Technicians plug a service cable into the foot of a robot arm. The connector needs a housing there, one per robot and 20 a year.

Use the arm's vertical axis and the top of its foot flange as datum. The flange is 216 mm across. A 150 mm barrel rises from it, straight for 46 mm, with a 3 mm fillet at its root. One 3 mm lead comes out of the barrel radially, 16 mm above the flange. Two screw holes pass the flange 90 mm behind the axis and 17 mm to each side, open from below.

The panel connector has a round body of 15.9 mm, 12 mm deep, and is bonded in facing straight back. Nothing should stand out over the flange's edge, where it would be knocked. Rain must not find a way to the lead.

One face has to follow a round barrel, the rest is a small block, and only 20 are needed. Sintered PA12 gives the curved face without a mould or a special set-up.

The box is 50 mm wide and 32 mm high, and ends 105 mm behind the axis. With 4 mm corner radii it stays inside the flange's edge. Its inner face has 75.3 mm radius, which leaves 0.3 mm for sealant against the barrel. A relief 3.2 mm high along the lower edge clears the barrel's fillet.

A single 16.3 mm bore runs straight through at half height. It takes the connector and meets the lead at 16 mm, with 7.85 mm of nylon above and below. Sintering holds about 0.3 mm either way, so a 16 mm bore, with only 0.1 mm of play, could come out up to 0.2 mm too tight. At 16.3 mm it comes out between 16 and 16.6 mm, and the connector goes in without reaming. That leaves 0.05 to 0.35 mm all round, which a gap-filling adhesive closes against rain.

Two 3.2 mm pilot holes, 14 mm deep, take tapping screws through the flange. They are blind, so they open no path for water into the bore.

The part in FreeCAD (millimetres):

```python
"""Socket box."""

import FreeCAD as App
import Part
from FreeCAD import Vector

SOCKET_BOX = dict(out=105, w=50, h=32, screws=[(-90, -17), (-90, 17)])
SHOULDER_T = dict(d=150)
X, Z = Vector(1, 0, 0), Vector(0, 0, 1)

b, r = SOCKET_BOX, SHOULDER_T["d"] / 2 + 0.3
out, w, h = b["out"], b["w"], b["h"]

part = Part.makeBox(out, w, h, Vector(-out, -w / 2, 0))
corners = [e for e in part.Edges
           if abs(e.CenterOfMass.x + out) < 1e-6 and abs(e.CenterOfMass.z - h / 2) < 1e-6
           and e.BoundBox.ZLength > h / 2]
part = part.makeFillet(4, corners)

part = part.cut(Part.makeCylinder(r, h))
part = part.cut(Part.makeCylinder(r + 3, 3.2))
for u, v in b["screws"]:
    part = part.cut(Part.makeCylinder(3.2 / 2, 14, Vector(u, v, 0), Z))
# sintered 0.3 too tight, it still takes the 15.9 mm connector
part = part.cut(Part.makeCylinder(16.3 / 2, 35, Vector(-out, 0, h / 2), X))

result = part.removeSplitter()
Part.show(result)
```
